The front of a mains-powered plasma generator holds its controls and a circuit board and lets in air; 200 a year. From the bench under the middle of the face, controls sit at (x, height): display 54 x 28 (0, 200), 12 mm dial (0, 161), 19 mm units (0, 127), (54, 172) and (54, 127), pressure switch 25 x 25 (-54, 168) and 25 mm regulator (-54, 127), the snap-in and threaded ones made for a 3 mm wall. The board, 130 x 44, stands 30 behind the face, centred at height 211, on M3 screws 100 x 34 apart. Behind it the steel case, 186 wide and from 15 to 242 high, starts 64 back; its tongues reach 16 forward and take M3 screws 56 back, at heights 135 and 215 on both sides and at x ±60 below. The material must not carry a flame.

Seven openings, a grille, four board posts and a rounded shell 64 deep would take many pieces in sheet. Moulded in ABS V0 they are one part, and a yearly 200 is enough to use a simple tool.

To keep it simple, everything lies along one draw: the openings, the 133 grille holes of 2.5 mm and the posts all run front to back, even where the chin leans. The sides have 1 degree of draft. The only cross holes, for the case's screws, are drilled afterwards in a jig, so the tool needs no slides.

Side walls are 2.7. The control panel is recessed by 0.8 and left 3 thick, as the controls require. The board's posts are 26 long, cored, and rounded by 0.8 at the root; they hold threaded inserts, because the board comes out for service. The shell is 192 wide and laps over the tongues, so its edge hides the joint.

CAD program (CadQuery, mm):

```python
"""Generator bezel."""

import cadquery as cq

WALL = 3
FOOT_H = 15
SHEET = 1.5
FLOOR_TOP = FOOT_H + SHEET
INSERT_D, INSERT_L = 4, 6
SCREW_CLEARANCE = 3.4
BUTTON_D = 19
SOCKET_D = 12
PANEL_PLAY = 0.3
GLAND_THREAD = 25
BEZEL_W, BEZEL_D, BEZEL_Z, CHIN_Z, CHIN_BACK, RECESS = 192, 64, (12, 245), 84, 12, 0.8
BEZEL_WALL, DRAFT, BOSS_ROOT = 2.7, 1, 4.3
TONGUE_L = 16
GRILLE, GRILLE_PITCH, GRILLE_HOLE = (19, 7), (8.7, 6), 2.5


def panel(x, z):
    """A place on the generator's control panel, z outward and y up."""
    return cq.Workplane("XZ", origin=(x, RECESS, z))


PANEL_COLUMN, PANEL_ROW = 54, 127
DISPLAY_AT, GAUGE_AT, REGULATOR_AT = (0, 200), (-PANEL_COLUMN, 168), (-PANEL_COLUMN, PANEL_ROW)
KNOB_AT, SELECTOR_AT, LAMPS_AT = (0, 161), (0, PANEL_ROW), [(PANEL_COLUMN, 172), (PANEL_COLUMN, PANEL_ROW)]
DISPLAY_CUT, GAUGE_CUT = (54, 28), (25, 25)
CONTROL_AT = cq.Plane(origin=(0, 30, 211), xDir=(-1, 0, 0), normal=(0, 1, 0))
CONTROL_POINTS = [(x, y) for x in (-50, 50) for y in (-17, 17)]

CHIN_AT = cq.Plane(origin=(0, 0, CHIN_Z), xDir=(1, 0, 0), normal=(0, BEZEL_Z[0] - CHIN_Z, -CHIN_BACK))
GRILLE_AT = cq.Plane(origin=CHIN_AT.toWorldCoords((0, -37, 0)), xDir=(1, 0, 0), normal=CHIN_AT.zDir)


def pad(place, length, width, r, height, taper=0):
    """A rectangle with round corners, raised or sunk."""
    outline = place.sketch().rect(length, width).vertices().fillet(r).finalize()
    return outline.extrude(height, taper=taper)


def bezel_form(side, front):
    """The bezel's drafted shape, drawn in by so much at its sides and front."""
    low, high = BEZEL_Z
    back = cq.Workplane("XZ", origin=(0, BEZEL_D, (low + high) / 2))
    form = pad(back, BEZEL_W - 2 * side, high - low - 2 * side, 13 - side, BEZEL_D - front, taper=DRAFT)
    form = form.cut(cq.Workplane(CHIN_AT).workplane(offset=-front).rect(400, 400).extrude(50))
    return (
        form.edges()
        .filter(lambda e: e.BoundingBox().ymax < BEZEL_D / 2 and abs(e.Center().z - CHIN_Z) > 1)
        .fillet(5 - side)
    )


def bezel_skin():
    skin = bezel_form(0, 0).cut(pad(panel(0, 165), 176, 138, 7, RECESS))
    outline = cq.Face.makeFromWires(cq.Workplane(GRILLE_AT).rect(176, 54).val())
    outline = outline.fillet2D(7, outline.Vertices())
    recess = cq.Solid.extrudeLinear(outline, cq.Vector(0, RECESS, 0))
    return skin.cut(cq.Workplane(obj=recess))


def bezel_moulding():
    bezel = bezel_skin().cut(bezel_form(BEZEL_WALL, RECESS + WALL))
    bezel = bezel.cut(
        panel(0, GRILLE_AT.origin.z)
        .rarray(*GRILLE_PITCH, *GRILLE)
        .circle(GRILLE_HOLE / 2)
        .extrude(BEZEL_D / 2, both=True)
    )
    bezel = bezel.cut(pad(panel(*DISPLAY_AT), *DISPLAY_CUT, 1, -WALL))
    bezel = bezel.cut(pad(panel(*GAUGE_AT), *GAUGE_CUT, 1, -WALL))
    for points, d in (
        ([KNOB_AT], SOCKET_D),
        ([SELECTOR_AT, *LAMPS_AT], BUTTON_D),
        ([REGULATOR_AT], GLAND_THREAD),
    ):
        bezel = bezel.cut(panel(0, 0).pushPoints(points).circle((d + PANEL_PLAY) / 2).extrude(-WALL))

    # cored bosses for the board's inserts
    height = CONTROL_AT.origin.y - RECESS - WALL
    root = cq.Vector(0, 0, -height)
    boss = cq.Solid.makeCone(BOSS_ROOT, INSERT_D, height, root)
    core = cq.Solid.makeCone(1.6, 1.9, height, root)
    bosses = cq.Workplane(CONTROL_AT).pushPoints(CONTROL_POINTS)
    bezel = bezel.union(bosses.eachpoint(lambda loc: boss.moved(loc), True))
    bezel = bezel.cut(bosses.eachpoint(lambda loc: core.moved(loc), True))
    bezel = bezel.cut(
        cq.Workplane(CONTROL_AT).pushPoints(CONTROL_POINTS).circle(INSERT_D / 2).extrude(-(INSERT_L + 0.5))
    )
    return (
        bezel.edges("%CIRCLE")
        .filter(lambda e: abs(e.radius() - BOSS_ROOT) < 0.01)
        .fillet(0.8)
    )


SCREW_Y = BEZEL_D - TONGUE_L / 2
side_holes = (
    cq.Workplane("YZ")
    .pushPoints([(SCREW_Y, z) for z in (135, 215)])
    .circle(SCREW_CLEARANCE / 2)
    .extrude(BEZEL_W, both=True)
)
chin_holes = (
    cq.Workplane("XY")
    .pushPoints([(x, SCREW_Y) for x in (-60, 60)])
    .circle(SCREW_CLEARANCE / 2)
    .extrude(FLOOR_TOP)
)

result = bezel_moulding().cut(side_holes).cut(chin_holes)
```
